A motor drive board sits in a sealed bay, and its heat has to get out through the bay's floor into the open air below. Design the piece that carries it.

Heights count from the floor's underside, positions from the middle of a 55 x 28 mm window in it. Four blind bosses at ±29 and ±22 mm reach 1 mm below the floor and take 2.9 mm screws from below; a foam gasket round the window fills that 1 mm. The board's underside lies 9 mm up. Two M3 screws at ±23 mm on the long axis hold it. Its two hot chips sit at ±8.5 mm on the same axis, and a soft thermal pad, 25 x 22 x 1 mm, goes under them.

Water jets and wet grass reach the outside, and no water may pass the screw threads. We need 60,000 a year.

This piece needs fins on one side and bosses on the other. An extrusion would give the fins, but the whole inner side would have to be milled. At 60,000 a year, die-cast A380 gives both at once, and only the two M3 holes are drilled and tapped.

The plate is 68 x 54 x 3 mm and covers window and gasket. Two round bosses rise to 9 mm and carry the board. Two oval pads end at 8.2 mm, so the 1 mm thermal pad is squeezed to 0.8 mm. The tapped holes are blind and end above the plate, so they open no way for water.

Seven fins stand 9 mm deep outside, 3.5 mm thick at the root, with 3 degrees of draft to leave the die. With the plate they offer about 0.01 m². At 6 W/m²K that is roughly 17 K for each watt, to be tested with the board's real losses.

At sharp inside corners the die would wear and the casting could crack. So the roots of the fins have a radius of 1 mm, and those of bosses and pads 0.5 mm. The bosses stand only 0.75 mm from the gasket, and a radius of 1 mm would run under it.

The model, in CadQuery:

```python
"""Heat sink."""

import cadquery as cq

SIDES = (1, -1)
WALL = 3  # the bay's floor
CLEAR_S = 3.3
SUMP_Z = 135
SINK = (68, 54)
SINK_SCREW = (29, 22)
SINK_FINS = 7
DRIVE_BOARD_Z = 141
DRIVE_SCREW_X = 23
DRIVE_CHIP_X = 8.5
FIN_ROOT, BOSS_ROOT = 1, 0.5  # radii of inside corners; the bosses stand 0.75 from the gasket

SINK_SCREWS = [(s * SINK_SCREW[0], t * SINK_SCREW[1]) for s in SIDES for t in SIDES]
SINK_TOP = DRIVE_BOARD_Z - SUMP_Z + WALL
BOARD_SCREWS = [(s * DRIVE_SCREW_X, 0) for s in SIDES]
CHIPS = [(s * DRIVE_CHIP_X, 0) for s in SIDES]


def level(z):
    return cq.Workplane("XY", origin=(0, 0, z))


def finned_plate(size, places, depth):
    """Fins outside the bay, left out where one would lie near a screw; inside, bosses for a board and pads under its hot chips."""
    xs = [7.5 * (k - (places - 1) / 2) for k in range(places)]
    fins = [(x, 0) for x in xs if abs(abs(x) - SINK_SCREW[0]) > 5]

    outline = cq.Sketch().rect(*size).vertices().fillet(5)
    plate = level(-1).placeSketch(outline).extrude(-3, taper=3)
    plate = plate.union(level(-3).pushPoints(fins).slot2D(size[1] - 6, 3.6, 90).extrude(-1 - depth, taper=3))
    plate = plate.edges(
        cq.selectors.BoxSelector((-28, -25, -4.1), (28, 25, -3.9), boundingbox=True)
    ).fillet(FIN_ROOT)

    plate = plate.cut(level(-4).pushPoints(SINK_SCREWS).circle((CLEAR_S + 0.3) / 2).extrude(3, taper=2))

    bosses = level(-2).pushPoints(BOARD_SCREWS).circle(7.6 / 2).extrude(SINK_TOP + 2, taper=3)
    pads = level(-2).pushPoints(CHIPS).slot2D(24, 7, 90).extrude(SINK_TOP - 0.8 + 2, taper=3)
    plate = plate.union(bosses).union(pads)
    plate = plate.edges(
        cq.selectors.BoxSelector((-28, -14, -1.1), (28, 14, -0.9), boundingbox=True)
    ).fillet(BOSS_ROOT)

    # The tapped holes for the board
    deep = 7.5
    plate = plate.cut(level(SINK_TOP).pushPoints(BOARD_SCREWS).circle(3 / 2).extrude(-deep))
    return plate.cut(level(SINK_TOP).pushPoints(BOARD_SCREWS).circle(2.5 / 2).extrude(-deep - 1.5))


result = finned_plate(SINK, SINK_FINS, 9)
```
